This part closes the underside of a round floor robot and holds up its battery. Datum: robot's centre on the floor, y rearward, z up, mm.

- Chassis pillars for 2.9 mm screws end at z 15.5: (±75, -104), (60, -1), (-67, -14), (±108, 90); and at z 18.5: (±150, 48).
- Battery: 0.4 kg, 134 x 38, centred at (0, -87), underside at z 13.
- Leave free: wheels and arms, x ±106 to ±143.5, y -40 to 41; roller guard, x ±101, y 5 to 75; bin, x ±93.5, from y 80 back; caster, radius 21.5 at (0, -135); brush boss, 16 across at (-106, -98); contact blocks, 28.2 x 18 at (±42, -123); four sensors, 22 x 7, radius 154, ±15.5° and ±69° from ahead.
- Support the bumper's strip, underside z 17.7, near (±80, -129) and (±157, -6). Clear its seven screw heads, 4.2 across at radius 169.2, which reach down to z 15.9 and come back 4 mm with the bumper.
- Rear shell edge: z 20, radius 174. Toward the bumper it ends at a slanted gap, on lines through (±146, 6) that run outward and rearward at 28° to the x axis.
- Mop plate: slides out rearward with the bin, under the cover; top z 9.9, radius 156, from y 80 back.
- Ground clearance 9 or more; the edge must ride over sills.
- 50,000 a year.

The cover is a wide, shallow dish with many openings, all facing down. At 50,000 a year that suits an ABS moulding, which forms them in one shot.

The wall is 2 mm. The belly lies flat at z 10 out to radius 148, then rises at about 23 degrees, so that a sill meets a slope and not an edge. At the front the rim stops at z 17.4, 0.3 mm under the bumper's strip. At the rear the rim stops level at z 20. Carried on to radius 172, the wall would thin to nothing over its last 5 mm; such a feather edge fills badly and chips. So the rear rim ends in an upright face at radius 170, where it is still 0.8 mm thick.

Each screw sits in a 6.8 mm recess with 2 mm of plastic under its head. In the flat belly the recesses are 3.5 mm deep, so a 2.4 mm head stays inside them. Four ribs, 1.4 mm thick and 34 mm long, rise to z 13 and carry the battery across its width. Short rests reach z 17.5 and leave the strip 0.2 mm to slide.

The openings leave about 0.4 mm round the contact blocks and 5 mm beside the tyres. A field 0.4 mm deep takes the type plate.

The part in build123d (millimetres):

```python
"""Bottom cover."""

from functools import cache
from math import radians, sin, tan
from build123d import *

WALL = 2
DRAFT = 1
BIG_CLEAR = 3.2
SIDES = (1, -1)  # left, right
REAR_LIP_R = 170  # an upright face, 0.8 mm thick; at 172 the chamfer would end in a feather edge
BELLY_Z = 10
BELLY_R = 148
SKIRT_Z = 20
GAP_Y = 7
GAP_ANGLE = 28
FLOOR_Z = 20
COVER_SCREWS = [(75, -104, 13.5), (-75, -104, 13.5), (60, -1, 13.5), (-67, -14, 13.5), (108, 90, 13.5), (-108, 90, 13.5), (150, 48, 16.5), (-150, 48, 16.5)]
BATTERY_Y = -87
STRIP_Z = 17.7
LIP_R = 162.8  # the belly's chamfer runs out behind the heads of the strip's screws
GUIDE_POST, END_TAB = (80, -129), (157, -6)
CLIFF_R = 154
CLIFF_ANGLES = (-69, -15.5, 15.5, 69)
PAD_AT = (42, -123)
WELL_X = (104, 144.5)
CASTER_Y = -135
CASTER_R = 21.5
BRUSH_AT = (-106, -98)
BAY_X = 94


def outline(*corners):
    """A polygon; a corner given as (u, v, radius) is rounded."""
    points, edges, ends = [Vector(*c[:2]) for c in corners], [], []
    for k, corner in enumerate(corners):
        here = points[k]
        if len(corner) < 3:
            ends.append((here, here))
            continue
        back, ahead = (points[k - 1] - here).normalized(), (points[(k + 1) % len(points)] - here).normalized()
        half = radians(back.get_angle(ahead)) / 2
        ends.append((here + back * (corner[2] / tan(half)), here + ahead * (corner[2] / tan(half))))
        edges.append(Edge.make_three_point_arc(ends[k][0], here + (back + ahead).normalized() * corner[2] * (1 / sin(half) - 1), ends[k][1]))
    edges += [Edge.make_line(ends[k - 1][1], ends[k][0]) for k in range(len(ends)) if (ends[k - 1][1] - ends[k][0]).length > 1e-6]
    face = Face(Wire(edges))
    return face if face.normal_at().Z > 0 else -face


def rect(u0, u1, v0, v1, r=0):
    return outline(*[(u, v, r) if r else (u, v) for u, v in ((u0, v0), (u1, v0), (u1, v1), (u0, v1))])


def centred(w, h, r=0, at=(0, 0)):
    return rect(at[0] - w / 2, at[0] + w / 2, at[1] - h / 2, at[1] + h / 2, r)


def disc(d, at=(0, 0)):
    return Face(Wire.make_circle(d / 2, Plane(origin=(at[0], at[1], 0))))


def discs(d, places):
    return [disc(d, at) for at in places]


def pair(x, *rest):
    """A place on the left, and its twin on the right."""
    return [(s * x, *rest) for s in SIDES]


PLANES = {"Z": Plane.XY, "X": Plane.YZ, "Y": Plane.XZ}


def prisms(sketch, start, end, draft=DRAFT, along="Z"):
    """Extrudes sketches from start to end along an axis; the sides lean in by the draft. Along X a sketch is (y, z), along Y (x, z)."""
    sign = -1 if along == "Y" else 1
    base = PLANES[along].offset(sign * start)
    way, solids = base.z_dir * sign * (1 if end > start else -1), []
    for face in [f for s in (sketch if isinstance(sketch, list) else [sketch]) for f in s.faces()]:
        solid = Solid.extrude(face.moved(base.location), way * abs(end - start))
        if draft:
            solid = solid.draft([f for f in solid.faces() if abs(f.normal_at().dot(way)) < 0.5], Plane(base.origin, z_dir=way), draft)
        solids.append(solid)
    return solids


def prism(*args, **words):
    return prisms(*args, **words)[0]


def pad(*args, **words):
    add(prisms(*args, **words))


def pocket(*args, **words):
    add(prisms(*args, **words), mode=Mode.SUBTRACT)


def pierce(sketch, start, end, along="Z"):
    """Openings in thin walls and holes for pins and screws, which need no draft."""
    pocket(sketch, start, end, 0, along)


def turned(*corners, at=(0, 0)):
    """Revolves an (r, z) outline about the upright axis through a place."""
    return Solid.revolve(outline(*corners).moved(Plane.XZ.location), 360, Axis.Z).rotate(Axis.Z, 97).translate((at[0], at[1], 0))


def keep(solid):
    add(solid, mode=Mode.INTERSECT)


def half_plan(shift, way):
    """All that lies behind (way 1) or ahead of (way -1) the slanted gaps between bumper and rear shell."""
    knee, far = GAP_Y + shift - 16 * tan(radians(GAP_ANGLE)), GAP_Y + shift + 44 * tan(radians(GAP_ANGLE))
    return outline((-190, far), (-130, knee), (130, knee), (190, far), (190, way * 190), (-190, way * 190))


def dish(inset=0):
    """The flat belly and its chamfer."""
    slope = (SKIRT_Z - BELLY_Z) / (172 - BELLY_R)
    return turned((0, BELLY_Z + inset), (BELLY_R - inset / 5, BELLY_Z + inset), (BELLY_R - inset / 5 + (SKIRT_Z + 1 - BELLY_Z - inset) / slope, SKIRT_Z + 1), (0, SKIRT_Z + 1))


def cliff_place(angle):
    """A cliff sensor hangs under the floor, along the rim, with its ear toward the rear."""
    return Rot(0, 0, angle) * Pos(0, -CLIFF_R, FLOOR_Z) * Rot(0, 0, 0 if angle > 0 else 180)


@cache
def make_bottom_cover():
    seats = [(x, y) for x, y, z in COVER_SCREWS]
    with BuildPart() as part:
        add(dish() - dish(WALL))
        keep(prism(disc(2 * REAR_LIP_R) & half_plan(1, 1), 0, SKIRT_Z, 0) + prism(disc(2 * LIP_R), 0, STRIP_Z - 0.3, 0))
        for x, y, z in COVER_SCREWS:
            add(prism(disc(10.6, (x, y)), BELLY_Z + 1, z + WALL) & dish(0.5))
            pocket(disc(6.8, (x, y)), BELLY_Z - 1, z)
        # rests for the bumper strip, and ribs under the battery
        rests = [centred(2, 8, at=(x, y + 4)) for x, y in pair(END_TAB[0] - 2, END_TAB[1])] + [centred(15, 2, at=at) for at in pair(*GUIDE_POST)]
        add([rest & dish(0.5) for rest in prisms(rests, BELLY_Z + 1, STRIP_Z - 0.2)])
        pad([centred(1.4, 34, at=(x, BATTERY_Y)) for x in (-50, -17, 17, 50)], BELLY_Z + 1, 13, 0)
        # type plate field, the fields round the floor contacts, and the ring round the side brush
        pierce(rect(-50, 50, -65, -24, 4), BELLY_Z - 1, BELLY_Z + 0.4)
        pierce([centred(33, 36, 3, (x, y - 6)) & disc(2 * BELLY_R - 3) for x, y in pair(*PAD_AT)], BELLY_Z - 1, BELLY_Z + 0.5)
        pierce((disc(72, (-96, -88)) & disc(2 * BELLY_R - 3)) - disc(48, (-101, -93)), BELLY_Z - 1, BELLY_Z + 0.5)
        openings = [rect(*sorted((s * (WELL_X[0] - 3), s * 145)), -42, 47, 2) for s in SIDES] + [rect(-102.5, 102.5, 3.5, 78.6), rect(-BAY_X, BAY_X, 70, 190)]
        openings += [disc(2 * CASTER_R + 3, (0, CASTER_Y)), disc(18, BRUSH_AT)] + [centred(29, 19, 3, at) for at in pair(*PAD_AT)]
        openings += [centred(23, 8, 3.5).moved(Pos(0, 0, -FLOOR_Z) * cliff_place(a)) for a in CLIFF_ANGLES]
        pierce(openings + discs(BIG_CLEAR, seats), BELLY_Z - 1, SKIRT_Z + 1)
    return part.part


result = make_bottom_cover()
```
